- Condensate from a cooling coil collects in a stainless tray. This part leads it from the tray's floor into a hose.
- Tray: 2 mm sheet with a 9 mm drain hole; datum is the hole's axis on the tray's underside.
- Hose: push-on, rubber, 12 mm bore, 15 mm outside, leaving horizontally.
- Room: the floor can be as close as 20 mm below the tray's underside.
- Load: the push and pull of fitting the hose by hand.
- Environment: always wet, indoors, out of sight and hard to reach once installed. The joint to the tray must stay tight.
- Quantity: 500 a year.

With 20 mm under the tray, a straight-down nipple has no room for a hose to bend. So the outlet turns the water sideways inside a block.

The block is 16 mm square bar, 24 long, in stainless 316 because it stays wet. Its flat top is welded round the drain hole, and 4 mm remain to the floor. One 9 mm hole comes down from the top and meets another drilled in from the hose end. That second hole stops inside the block, so no plug is needed.

The barb is turned on the same bar: 22 long, with a 12 mm neck for the hose and a 13.5 mm ridge to hold it. The neck keeps a 1.5 mm wall round the bore. The barb's axis is 8 mm below the tray, so the 15 mm hose has 0.5 mm to spare on the neck. Over the ridge it swells to about 16.2 mm and is pressed against the tray by 0.1 mm, which rubber allows. A hose of 18 mm outside would need 9 mm and doesn't fit. The stub is powder coated together with the tray.

The model, in OpenSCAD:

```openscad
// Drain stub. Its top, toward +Y, lies under the tray's drain hole, and its barb points along +Z.
//
// The origin is on the barb's axis, 8 below the datum on the tray's underside.

$fn = 96;
eps = 0.01;

EDGE_BREAK = 0.5;
DRILL_POINT = 0.3;  // a 118 degree point is 0.3 diameters long
DRAIN_BAR = 16;
DRAIN_BORE = 9;
DRAIN_BACK = 12;
DRAIN_FRONT = 12;

// for a push-on hose of 12
BARB_D = 13.5;
BARB_NECK = 12;
BARB_L = 22;
BARB_TIP = 6;

neck = BARB_NECK / 2;
tip = DRAIN_FRONT + BARB_L;

// A round part from its half section, [r, z].
module turned(profile) {
    rotate_extrude() polygon(profile);
}

// What a twist drill takes away.
module drilled(d, depth) {
    turned([[0, eps], [d / 2, eps], [d / 2, -depth], [0, -depth - DRILL_POINT * d]]);
}

module barb() {
    turned([
        [0, DRAIN_FRONT - eps],
        [neck, DRAIN_FRONT - eps],
        [neck, tip - BARB_TIP],
        [BARB_D / 2, tip - BARB_TIP],
        [BARB_D / 2, tip - BARB_TIP + 1],
        [neck - EDGE_BREAK, tip],
        [0, tip]
    ]);
}

module stub() {
    difference() {
        union() {
            translate([-DRAIN_BAR / 2, -DRAIN_BAR / 2, -DRAIN_BACK])
                cube([DRAIN_BAR, DRAIN_BAR, DRAIN_FRONT + DRAIN_BACK]);
            barb();
        }
        translate([0, 0, tip])
            drilled(DRAIN_BORE, tip + DRAIN_BORE / 2 + 1);
    }
}

module rear_hole() {
    rotate([-90, 0, 0])
        cylinder(d = DRAIN_BORE, h = DRAIN_BAR / 2 + eps);
}

difference() {
    stub();
    rear_hole();
}
```
